A cloth gaiter, 1.5 mm thick and 86 high, closes off the ankle mechanism of a rehabilitation exoskeleton. Its lower edge needs a firm base on the aluminium foot plate. Please design that base, one shape for both feet.

Datum: the ankle's centre projected on the plate, X outward, Y rearward.
- Inside it stand two bracket feet, X −11 to 33, out to Y ±46, and a circuit board, X −10 to 38, Y ±28.5.
- A 12 mm cable hole at (52, 0) must stay inside.
- The shoe's straps reach X −28.
- The plate's front outer edge slants from (−7, −115) to (81, −21).

The only load is the cloth's pull as the ankle moves. The floor is dry. Yearly need: 40.

The ring has to enclose the brackets, board and cable hole, yet stay between the shoe's straps and the plate's edge. I make it 82 by 117 mm outside, from X −16 to 66, with a 3 mm wall. That leaves 2 mm to the bracket feet and 5 to the cable hole.

The outer corners have a radius of 35 mm, which brings the front one back to the plate's slanted edge. The inner corners are 14 mm. The shape is the same front and rear, so one piece fits both feet.

It stands 14 mm high, giving the cloth a continuous band to be glued round, and its lower rim is glued to the plate. Forty a year don't repay a mould, so it is sintered in PA12, straight-walled.

The part in CadQuery (millimetres):

```python
"""Gaiter ring."""

import cadquery as cq

result = (
    cq.Workplane("XY", origin=(25, 0, 0))
    .box(82, 117, 14, centered=(True, True, False))
    .edges("|Z and <X")
    .fillet(14)
    .edges("|Z and >X")
    .fillet(35)
    .faces("|Z")
    .shell(-3)
)
```
